Needed: 400 a year, for the track tensioner of a small tracked vehicle. The part holds the M10 jack screw that positions the front idler.

- Datum: the hull wall's outer face and the screw's axis, which lies 51.5 mm out from it.
- The part stands square to the screw, against the end of a steel bracket on the wall. That bracket reaches 29.5 mm out, from 22 mm below the axis to 39 mm above.
- The screw turns in the part. Its head bears on one face and two locked nuts, 16 mm across flats, on the other.
- Peak thrust along the screw: 1,600 N, toward the part.
- Track lugs pass between 34 and 69 mm out from the wall. Their tips run 41 mm above the axis, and lower when the track is slack. The belt that carries them spans 8 to 95 mm out from the wall, with its underside 62 mm above the axis.
- Exposed to mud and water.

The thrust bends an arm that overhangs the bracket by 22 mm: 1,600 N x 22 mm = 35 N m. At the bracket's edge the arm is about 29.5 mm high. In 6.35 mm plate that gives 35,200 / (29.5 x 6.35² / 6) = 178 MPa, below the 235 MPa yield of mild steel. The next plate down, 4.76 mm, would yield.

The part is laser cut flat and welded to wall and bracket, so it needs no bend. Near the wall it covers nearly the whole end of the bracket, up to 39 mm above the axis. Further out, where the lugs pass, it drops to 12 mm above the axis and leaves 29 mm under their tips. A sagging track has less room than that: after 62 - 39 = 23 mm the belt touches the top of part and bracket near the wall.

The hole is 10.5 mm, so the screw turns freely. The arm ends 14 mm beyond it, and the nuts bear fully on metal. Corners at the arm have 5 mm radii.

The model, in CadQuery:

```python
"""Jack plate. Its arm stays well under the track's lugs."""

import cadquery as cq


def shifted(point, by):
    return tuple(a + b for a, b in zip(point, by))


plate_t = 4.76
jack_t = 6.35
clear = {3: 3.4, 4: 4.5, 5: 5.5, 6: 6.6, 8: 9, 10: 10.5}
gauge = 533
hull_half = 215
plate_v = 12.5
idler = (-421, 185)
plate_out = plate_v + plate_t
wall_v = hull_half - gauge / 2
fork_at = (104.5, 5)
bracket_low, bracket_top = 168, 229
block_at = shifted(idler, fork_at)
jack_arm = 12
slide_v = -plate_out - plate_t  # a packer keeps the bracket clear of the track's lugs
bracket_out = slide_v - wall_v
bracket_line = [(0, bracket_top - block_at[1]), (-bracket_out, bracket_top - block_at[1]), (-bracket_out, bracket_low - block_at[1])]

(_, high), (_, low), reach = bracket_line[0], bracket_line[-1], -wall_v + 14
plate = (
    cq.Workplane("XY")
    .polyline([(0, low), (reach, -jack_arm), (reach, jack_arm), (bracket_out, jack_arm), (bracket_out, high), (0, high)])
    .close()
    .extrude(jack_t / 2, both=True)
    .edges("|Z and (not <X)")
    .fillet(5)
    .faces(">Z")
    .workplane(origin=(-wall_v, 0, 0))
    .hole(clear[10])
)

result = plate
```
